For a 200 g classroom robot we need 4,000 tyres a year that grip smooth floors and roll at 45 mm diameter. The tyre goes by hand onto a plastic rim of 26.3 mm diameter that reaches 6.4 mm to each side of the wheel's middle plane; on the inboard side, teeth on the rim's end reach 2 mm further, at nearly the same diameter. Around the rim's middle stand a ridge and ribs, 29 mm across and 10 mm long, that locate the tyre sideways. A circuit board's edge lies 10.8 mm inboard of the middle plane. The wheel carries up to 13 N when a child presses on the robot, and the robot turns on the spot, so the point of contact should stay near the middle plane.

Natural rubber grips smooth floors and stretches far enough for both fitting and moulding. The beads have a 25.6 mm bore, 2.7 % under the rim, and sit 10 mm apart on either side of its ribs, so no glue is needed.

The width is 18.5 mm, which leaves 1.5 mm to the board's edge. The tread is crowned by 2 mm from middle to sides, so the tyre touches near its middle plane and the turning radius stays defined.

It is hollow to save rubber and let the tread give. The hollow is 38 mm across under a tread 3.5 mm thick at the middle, and the sides are 2.8 mm. Nineteen S-shaped grooves cross the tread, 0.9 mm deep on one half and 1.5 mm on the other.

It is pressed between two halves that part at the tread's middle, around a loose core. To strip it off, the bead stretches from 25.6 to 38 mm, 48 %, which this rubber allows.

CAD program (FreeCAD, mm):

```python
"""Tyre."""

import math
import FreeCAD as App
import Part
from FreeCAD import Vector

SIDES = (-1, 1)  # the two directions along an axis
WHEEL_D = 45
TYRE_W = 18.5
TYRE_CROWN = 2  # drop of the tread from its middle to the side walls
TYRE_SHOULDER = 3
TYRE_WALL = 2.8  # of the sides
TYRE_HOLLOW_D = 38  # a bead stretches by less than half to come off the mould's core
TYRE_HOLLOW_R = 2
TYRE_MOUTH_D = 28.6
BEAD_D = 25.6
BEAD_H = 2
BEAD_GAP = 10  # between the two beads
GROOVES = 19
GROOVE_W = 2.5
GROOVE_SWING = 1.2
GROOVE_DEPTHS = (0.9, 1.5)  # inner and outer half of the tread
RIM_HALF = 6.4
AXLE = WHEEL_D / 2

ORIGIN = Vector(0, 0, 0)
Z_AXIS = Vector(0, 0, 1)


def crowned(radius, half, shoulder, bore):
    """Outline of a ring about z with a crowned face and round shoulders, open at the bore; x is the radius."""
    drop = TYRE_CROWN * (2 * half / TYRE_W) ** 2
    crown_r = (half ** 2 + drop ** 2) / (2 * drop)
    crown_x = radius - crown_r
    # the shoulder's arc touches the crown from inside and the flat side
    shoulder_z = half - shoulder
    angle = math.asin(shoulder_z / (crown_r - shoulder))
    shoulder_x = crown_x + (crown_r - shoulder) * math.cos(angle)
    middle = (angle + math.pi / 2) / 2
    middle_x = shoulder_x + shoulder * math.cos(middle)
    middle_z = shoulder_z + shoulder * math.sin(middle)
    end_x = crown_x + crown_r * math.cos(angle)
    end_z = crown_r * math.sin(angle)
    return [
        Part.makeLine(Vector(bore, 0, -half), Vector(shoulder_x, 0, -half)),
        Part.Arc(Vector(shoulder_x, 0, -half), Vector(middle_x, 0, -middle_z), Vector(end_x, 0, -end_z)).toShape(),
        Part.Arc(Vector(end_x, 0, -end_z), Vector(radius, 0, 0), Vector(end_x, 0, end_z)).toShape(),
        Part.Arc(Vector(end_x, 0, end_z), Vector(middle_x, 0, middle_z), Vector(shoulder_x, 0, half)).toShape(),
        Part.makeLine(Vector(shoulder_x, 0, half), Vector(bore, 0, half)),
    ]


def tyre_hollow():
    """Outline of the room inside the tyre: under the tread, between the beads and in their bore."""
    half, bead = TYRE_W / 2, BEAD_D / 2
    hollow_x = TYRE_HOLLOW_D / 2
    hollow_z = half - TYRE_WALL
    r = TYRE_HOLLOW_R
    middle_x = hollow_x - r + r * math.sqrt(0.5)
    middle_z = hollow_z - r + r * math.sqrt(0.5)
    points = [
        (TYRE_MOUTH_D / 2, half),
        (bead, RIM_HALF),
        (bead, BEAD_GAP / 2),
        (bead + BEAD_H, BEAD_GAP / 2),
        (bead + BEAD_H, hollow_z),
        (hollow_x - r, hollow_z),
    ]
    upper = [Part.makeLine(Vector(a[0], 0, a[1]), Vector(b[0], 0, b[1])) for a, b in zip(points, points[1:])]
    points.reverse()
    lower = [Part.makeLine(Vector(a[0], 0, -a[1]), Vector(b[0], 0, -b[1])) for a, b in zip(points, points[1:])]
    return upper + [
        Part.Arc(Vector(hollow_x - r, 0, hollow_z), Vector(middle_x, 0, middle_z), Vector(hollow_x, 0, hollow_z - r)).toShape(),
        Part.makeLine(Vector(hollow_x, 0, hollow_z - r), Vector(hollow_x, 0, r - hollow_z)),
        Part.Arc(Vector(hollow_x, 0, r - hollow_z), Vector(middle_x, 0, -middle_z), Vector(hollow_x - r, 0, -hollow_z)).toShape(),
    ] + lower


def tyre_section():
    outline = crowned(AXLE, TYRE_W / 2, TYRE_SHOULDER, TYRE_MOUTH_D / 2) + tyre_hollow()
    return Part.Face(Part.Wire(outline))


def tread_groove():
    """One S-shaped groove across the tread; its floor steps down at the parting line."""
    reach = TYRE_W / 2 + 0.5
    x = AXLE + 1
    w = GROOVE_W / 2
    halves = []
    for t, depth in zip(SIDES, GROOVE_DEPTHS):
        swing = t * GROOVE_SWING
        end = t * reach
        outline = Part.Wire([
            Part.Arc(Vector(x, -w, 0), Vector(x, -w + swing, end / 2), Vector(x, -w, end)).toShape(),
            Part.makeLine(Vector(x, -w, end), Vector(x, w, end)),
            Part.Arc(Vector(x, w, end), Vector(x, w + swing, end / 2), Vector(x, w, 0)).toShape(),
            Part.makeLine(Vector(x, w, 0), Vector(x, -w, 0)),
        ])
        half_groove = Part.Face(outline).extrude(Vector(-2 * TYRE_WALL, 0, 0))

        floor_half = reach + 0.1
        bore = BEAD_D / 2
        section = crowned(AXLE - depth, floor_half, TYRE_SHOULDER / 2, bore)
        section.append(Part.makeLine(Vector(bore, 0, floor_half), Vector(bore, 0, -floor_half)))
        # the seam of the floor lies opposite the groove
        core = Part.Face(Part.Wire(section)).revolve(ORIGIN, Z_AXIS, 360).rotated(ORIGIN, Z_AXIS, 180)
        halves.append(half_groove.cut(core))
    return halves[0].fuse(halves[1])


groove = tread_groove()
tyre = tyre_section().revolve(ORIGIN, Z_AXIS, 360)
tyre = tyre.cut([groove.rotated(ORIGIN, Z_AXIS, i * 360 / GROOVES) for i in range(GROOVES)])

result = tyre
Part.show(result)
```
